A robot arm's tube is bolted into a round socket, and the open gap round the tube needs a closure that keeps coolant splash off the screws. It must come off by hand for service.

Measure from the socket's end face, z = 0, positive away from the socket. The socket is 126 mm in bore and 132 mm outside; the closure should end flush with that outside. The tube is 105 mm across here. Twelve screw heads stand in the gap: they reach out to a radius of 61.1 mm and up to z = -0.4.

Before assembly the closure is threaded over the tube's far end, which has a 100 mm flange. Nothing moves against it in use. 300 a year.

The closure has to grip two round parts without fasteners, so I make it an NBR ring, which bears oil and coolant. Its section has a step, so it is moulded, with the mould parted at the step.

The flat body is 3 mm thick and covers the gap from tube to socket rim, out to 132 mm. Its bore is 103 mm, so it is stretched on the 105 mm tube and seals there, yet still slips over the 100 mm flange.

A skirt reaches 3 mm into the socket. It is 126.8 mm across, 0.4 mm oversize a side, and holds the ring by its squeeze. A 0.8 mm chamfer leads it in. The skirt's inside radius is 61.6 mm, or about 61.2 mm once squeezed, which just clears the screw heads.

The part in build123d (millimetres):

```python
"""Wide tube ring. Closes a socket over the screws of the tube's flange."""

import math
from dataclasses import dataclass
from build123d import *

SEAM = 3
RUBBER_GRIP = 0.4
RUBBER_STRETCH = 1
RIM = 3  # wall of the tube's socket


@dataclass(frozen=True)
class TubeEnd:
    d: float
    flange_d: float
    pcd: float
    screws: int


SHOULDER_END = TubeEnd(d=105, flange_d=126, pcd=114, screws=12)


def chamfered(points):
    """The corners of a half section (r, z); a third number breaks that corner."""
    corners = []
    for k, (r, z, *c) in enumerate(points):
        if not c:
            corners.append((r, z))
            continue
        for r1, z1, *_ in (points[k - 1], points[(k + 1) % len(points)]):
            share = c[0] / math.hypot(r1 - r, z1 - z)
            corners.append((r + (r1 - r) * share, z + (z1 - z) * share))
    return corners


def half_section(points, rounds=()):
    """A sketch to revolve about z; rounds are (r, z, radius)."""
    with BuildSketch(Plane.XZ) as sketch:
        with BuildLine():
            Polyline(chamfered(points), close=True)
        make_face()
        for r, z, radius in rounds:
            fillet(sketch.vertices().sort_by_distance((r, z))[0], radius)
    return sketch.sketch


def tube_ring_section(end):
    r, bore = end.flange_d / 2, end.d / 2 - RUBBER_STRETCH
    return [(bore, SEAM), (bore, 0), (r - 1.4, 0), (r - 1.4, -SEAM), (r + RUBBER_GRIP, -SEAM, 2 * RUBBER_GRIP), (r + RUBBER_GRIP, 0), (r + RIM, 0), (r + RIM, SEAM)]


end = SHOULDER_END

with BuildPart() as ring:
    revolve(half_section(tube_ring_section(end)), Axis.Z)

result = ring.part
```
